- An upper link keeps a pallet truck's load frame level. This part holds one end of the link's rear pin on the drive frame, and also carries the two switches that report "raised" and "lowered".
- Datum: the pin's axis, 20 mm pin, running across the truck.
- The drive frame's front plate has its rear face 99.1 mm ahead of the axis. An opening in it, 162 mm wide, lets the link through, from 52 mm below the axis to 118 mm above.
- The two lugs stand 162 mm apart, one at each side of the opening.
- The link swings from 35° above level to 5° below.
- Switches: M12 x 1 bodies, parallel to the pin, at 52.0 mm ahead and 60.8 above, and at 75.3 ahead and 27.1 below. Only the right-hand lug carries them.
- Load: 5 kN per lug, along the link.
- Needed: 120 a year.

The load is small for a steel plate; the places of the switches set the outline. A 12.7 mm plate of S355, laser-cut, spreads from a rounded nose at the pin to a root 205 mm high on the front plate. That takes in both switches with metal all round.

At the pin, 5,000 / (20 x 12.7) gives 20 MPa. Across the root the upward part of the force, 2.9 kN at 99 mm, adds only about 3 MPa.

The switches screw straight into threads in the plate, so they need no brackets, and their reach is set by turning them. Both lugs have the two holes, though only one uses them: a single part then serves both sides.

The pin's hole is reamed in line with its mate after welding. It has a 0.5 mm lead-in on each face.

The model, in OpenSCAD:

```openscad
// Tower lug. x runs ahead and y up from the truck's origin, so the pin's axis stands at x = 750.9, y = 711.8; z runs across the truck, from one face of the lug.

$fn = 96;

T13 = 12.7;
FRONT_Y = 850;
FRONT_FACE = FRONT_Y + T13;
LIFT = 120;
BACK_Y = 934;
CRANK_ARM = 180;
CRANK_ANGLE = 35;
CYLINDER_Y = (FRONT_FACE + BACK_Y) / 2;
LINK_AT = [CYLINDER_Y, 815];
LEAD_IN = 0.5;
eps = 0.01;

function polar(r, angle, about = [0, 0]) = about + r * [cos(angle), sin(angle)];

// The arc of radius r at corner p of a convex, counterclockwise outline, between its neighbours a and b.
function corner(a, p, b, r, steps = 24) =
    let (
        along = atan2(p.y - a.y, p.x - a.x),
        onward = atan2(b.y - p.y, b.x - p.x),
        bend = (onward - along + 360) % 360,
        start = along - 90,
        centre = polar(-r / cos(bend / 2), start + bend / 2, p)
    )
    [for (i = [0:steps]) polar(r, start + bend * i / steps, centre)];

// Reamed hole for a pin or bush, with a lead-in at each end.
module seat(d, spot, low, high) {
    r = d / 2;
    translate(spot)
        rotate_extrude()
            polygon([
                [0, low - eps],
                [r + LEAD_IN + eps, low - eps],
                [r, low + LEAD_IN],
                [r, high - LEAD_IN],
                [r + LEAD_IN + eps, high + eps],
                [0, high + eps]
            ]);
}

LINK_PIN = polar(CRANK_ARM, 180 + CRANK_ANGLE, LINK_AT);

function crank_angle(drop) = asin(sin(CRANK_ANGLE) - drop / CRANK_ARM);

LINK_R = 22;
SWITCH_R = 80;
SWITCH_LEAD = asin(LINK_R / SWITCH_R) - 1.5;  // the link's edge reaches a switch 1.5 degrees, or 4 mm of lift, before the end
LIFT_SWITCHES = [
    for (s = [[0, 1], [LIFT, -1]])
        polar(SWITCH_R, crank_angle(s[0]) + s[1] * SWITCH_LEAD, LINK_PIN)
];

module lug() {
    bottom = [FRONT_Y, 610];
    top = [FRONT_Y, 815];
    shoulder = LINK_PIN + [34, 83];
    upper = LINK_PIN + [-24, 16];
    lower = LINK_PIN + [-24, -16];

    difference() {
        linear_extrude(T13)
            polygon(concat(
                [bottom, top],
                corner(top, shoulder, upper, 20),
                corner(shoulder, upper, lower, 22),
                corner(upper, lower, bottom, 22)
            ));
        seat(20, LINK_PIN, 0, T13);
        for (spot = LIFT_SWITCHES)
            translate([spot.x, spot.y, -eps])
                cylinder(d = 12, h = T13 + 2 * eps);
    }
}

lug();
```
